Inside a motor's end cap, loose wires at 90 V lie in a ring round a spinning shaft. Design a guard that keeps them off it.

Heights are from the top face of a brush card 1.6 mm thick. The card has a 12.4 mm hole in its centre, where the guard can sit. A commutator 10 mm across turns in that hole and rises 0.7 mm above the card. A 5 mm shaft continues up to the cap's inner face at 15.7 mm. The wires are 1.3 mm thick, and the nearest runs at a radius of 8.5 mm. A plug socket 7 mm high stands on the card, with its near wall 7.1 mm from the shaft's axis.

The guard must insulate, stand temperatures near 100 °C and come out by hand when brushes are changed. Make 1,000 a year.

A closed tube guards the shaft from every side, whichever way the wires settle. It is turned from phenolic tube, which insulates and keeps its shape at 100 °C. At 1,000 a year a mould is not worth buying for so simple a ring.

The bore is 10.8 mm, 0.4 mm clear of the commutator all round. The outside is 13.4 mm, which leaves more than 1 mm to the nearest wire and 0.4 mm to the socket.

The lower end steps down to a 12.2 mm spigot, 1.4 mm long. It drops loosely into the card's hole without reaching through, and the shoulder rests on the card. Above the card the guard stands 15.05 ±0.05 mm high, 0.65 mm short of the cap. The cap therefore keeps it in place, and it needs no fastening.

A gap of 0.2 mm would be too little to keep the cap from pressing on the card. The card may be 0.16 mm too thick, the card's seat and the cap's depth may each be 0.2 mm out, and the guard's height 0.05 mm, 0.61 mm in all. At its widest the gap is 1.26 mm, too narrow for a 1.3 mm wire, and the 1.4 mm spigot, even if turned 0.1 mm short, still cannot leave its hole. The height needs its close tolerance: at ±0.2 mm the gap would have to be at least 0.76 mm, and could then open to 1.52 mm and let a wire in.

The model, in build123d:

```python
"""Lead guard. Stands in the card's hole and keeps the cores off the shaft; z = 0 is the card's top."""

from build123d import *

EDGE = 0.3  # broken edges and lead-ins
TUBE_L = 79
CAP_SPIGOT_L = 3.5
CAP_ROOM_Z = 11
O_RING_GAP = 1.2
REAR_BEARING_Z = TUBE_L + CAP_ROOM_Z
CARD_HOLE = 12.4
CARD_T = 1.6
GUARD_D, GUARD_ID, GUARD_SPIGOT_L, GUARD_PLAY = 13.4, 10.8, 1.4, 0.2
GUARD_GAP = 0.65  # under the cap: more than the tolerances add up to, yet too narrow for a wire
CARD_Z = TUBE_L - CAP_SPIGOT_L - O_RING_GAP - CARD_T
GUARD_L = REAR_BEARING_Z - GUARD_GAP - CARD_Z - CARD_T  # 15.05, to be held within 0.05 either way


def half_section(*points):
    """The section of a turned piece, from (diameter, z) corners."""
    with BuildSketch(Plane.XZ) as section:
        with BuildLine():
            Polyline(*[(d / 2, z) for d, z in points], close=True)
        make_face()
    return section.sketch


def broken(d, z0, z1, low=EDGE, high=EDGE):
    """An outside diameter from z0 up to z1, with its ends chamfered."""
    return [*([(d - 2 * low, z0)] if low else []), (d, z0 + low), (d, z1 - high), *([(d - 2 * high, z1)] if high else [])]


def bored(d, z0, z1, low=EDGE, high=EDGE):
    """A bore from z0 up to z1, with lead-ins at its ends."""
    return [*([(d + 2 * low, z0)] if low else []), (d, z0 + low), (d, z1 - high), *([(d + 2 * high, z1)] if high else [])]


GUARD_OUTSIDE = broken(CARD_HOLE - GUARD_PLAY, -GUARD_SPIGOT_L, 0, 0.2, 0) + broken(GUARD_D, 0, GUARD_L, 0, 0)
GUARD_INSIDE = bored(GUARD_ID, -GUARD_SPIGOT_L, GUARD_L, 0, 0)

with BuildPart() as guard:
    revolve(half_section(*GUARD_OUTSIDE, *reversed(GUARD_INSIDE)))

result = guard.part
```
